A 260 x 80 mm pneumatic wheel measures distance behind a radar cart and has to follow the ground; this part links it to its pivot. On level ground its 12 mm axle lies 225 mm behind and 123 mm below the pivot, and the wheel's middle is 55 mm outboard of the part. The pivot is a 15.8 mm steel journal, 20.6 long, between steel faces. A fixed 16 mm stop head, 50 mm from the pivot on the level-ground line to the axle, reaches 6.7 mm past the inboard face and must limit the swing to 11.5 degrees down and 30 up. An encoder reader sits outboard on two M3 screws, 28 mm apart and 43 mm from the axle towards the pivot. The hanging weight is 25 N, three times that in jolts. Muddy fields; 2 a year.

The journal leaves room for a 20 mm plate with 0.6 mm of end play, so the arm is PA6 plate faced to that thickness. Nylon runs on the steel journal without grease, in a 16 mm bore.

The outline is a bar 50 mm wide with round ends, 256 mm between centres. The stop works in a curved slot on the inboard face, 18 mm wide and 11 mm deep. It is blind, so 9 mm of plate stays behind it and no mud comes through from the wheel's side. At 30 degrees up the slot would run out of the bar's lower edge, so a lobe of 22 mm radius keeps 13 mm of wall round its end.

A 75 N jolt at the wheel bends the plate edgewise at the slot with about 12 N m, or 1.5 MPa. The wheel's 65 mm offset from the plate's middle adds up to 4.9 N m flatwise, or 5 MPa on the 71 x 9 mm left there, which PA6 bears. The router cuts outline, slot and both bores in one set-up, inner face up; the M3 threads follow in a jig.

CAD program (FreeCAD, mm):

```python
"""Trailing arm. The origin is the axle's centre on the outboard face; the pivot lies toward -x, the upper edge toward +y, and z points outboard."""

import math
import FreeCAD as App
import Part
from FreeCAD import Vector

UP = Vector(0, 0, 1)
DOWN = Vector(0, 0, -1)
SIDES = (-1, 1)
PITCH = {3: 0.5, 4: 0.7, 5: 0.8, 6: 1, 8: 1.25, 10: 1.5, 12: 1.75}  # ISO metric coarse

TRAIL_R = 130
SIDE_T = 20
AXLE_D = 12
PIVOT_Y, PIVOT_Z, TRAIL_Y = 130, 253, 355
ARM_L = math.hypot(TRAIL_Y - PIVOT_Y, PIVOT_Z - TRAIL_R)
ARM_W = 50
BUSH_D = 16
STOP_R, STOP_D, STOP_PLAY, STOP_DEEP, LOBE_R = 50, 16, 1, 11, 22  # the head of an M10 screw in a blind curved slot
ARM_DROOP, ARM_RISE = 11.5, 30  # the wheel can rise 129; the foot of a 15 degree slope asks 97
ENCODER_D = 51
ENCODER_GAP = 0.5
READER_SCREWS = [(-ENCODER_D / 2 - ENCODER_GAP - 17, s * 14) for s in SIDES]


def tap_drill(m):
    return round(m - PITCH[m] + 0.01, 1)


def tapped(x, y, m, depth):
    """A blind tapped hole, down from the outboard face."""
    thread = Part.makeCylinder(m / 2, depth, Vector(x, y, 0), DOWN)
    drilled = Part.makeCylinder(tap_drill(m) / 2, depth + 3 * PITCH[m], Vector(x, y, 0), DOWN)
    return thread.fuse(drilled)


def around_pivot(r, angle, z):
    a = math.radians(angle)
    return Vector(r * math.cos(a) - ARM_L, r * math.sin(a), z)


def line(a, b):
    return Part.LineSegment(a, b).toShape()


def arc(a, b, c):
    return Part.Arc(a, b, c).toShape()


def arm_outline():
    r = ARM_W / 2
    fillet_r = 15
    lobe = around_pivot(STOP_R, -ARM_RISE, 0)  # lobe round the end of the stop's slot
    fillet_y = -r - fillet_r
    dx = math.sqrt((LOBE_R + fillet_r) ** 2 - (fillet_y - lobe.y) ** 2)

    fillets = []
    for s in SIDES:
        centre = Vector(lobe.x + s * dx, fillet_y, 0)
        to_edge = Vector(0, fillet_r, 0)
        to_lobe = (lobe - centre) * (fillet_r / (LOBE_R + fillet_r))
        to_middle = to_edge + to_lobe
        to_middle = to_middle * (fillet_r / to_middle.Length)
        fillets.append((centre + to_edge, centre + to_middle, centre + to_lobe))
    left, right = fillets

    return Part.Face(Part.Wire([
        line(Vector(-ARM_L, -r, 0), left[0]),
        arc(*left),
        arc(left[2], lobe + Vector(0, -LOBE_R, 0), right[2]),
        arc(right[2], right[1], right[0]),
        line(right[0], Vector(0, -r, 0)),
        arc(Vector(0, -r, 0), Vector(r, 0, 0), Vector(0, r, 0)),
        line(Vector(0, r, 0), Vector(-ARM_L, r, 0)),
        arc(Vector(-ARM_L, r, 0), Vector(-ARM_L - r, 0, 0), Vector(-ARM_L, -r, 0)),
    ]))


def stop_slot():
    play = math.degrees(STOP_PLAY / STOP_R)
    start, end = play - ARM_RISE, ARM_DROOP - play
    middle = (start + end) / 2
    r = STOP_D / 2 + STOP_PLAY
    inner, outer = STOP_R - r, STOP_R + r
    z = -SIDE_T

    def round_end(angle, side):
        """The middle of the slot's round end."""
        a = math.radians(angle)
        return around_pivot(STOP_R, angle, z) + Vector(-math.sin(a), math.cos(a), 0) * (side * r)

    return Part.Face(Part.Wire([
        arc(around_pivot(outer, start, z), around_pivot(outer, middle, z), around_pivot(outer, end, z)),
        arc(around_pivot(outer, end, z), round_end(end, 1), around_pivot(inner, end, z)),
        arc(around_pivot(inner, end, z), around_pivot(inner, middle, z), around_pivot(inner, start, z)),
        arc(around_pivot(inner, start, z), round_end(start, -1), around_pivot(outer, start, z)),
    ]))


ARM_HOLES = [
    Part.makeCylinder((AXLE_D + 0.1) / 2, SIDE_T, Vector(0, 0, -SIDE_T), UP),
    Part.makeCylinder(BUSH_D / 2, SIDE_T, Vector(-ARM_L, 0, -SIDE_T), UP),
] + [tapped(x, y, 3, 12) for x, y in READER_SCREWS]

arm = arm_outline().extrude(DOWN * SIDE_T)
arm = arm.cut(stop_slot().extrude(UP * STOP_DEEP))
for hole in ARM_HOLES:
    arm = arm.cut(hole)

result = arm.removeSplitter()
Part.show(result)
```
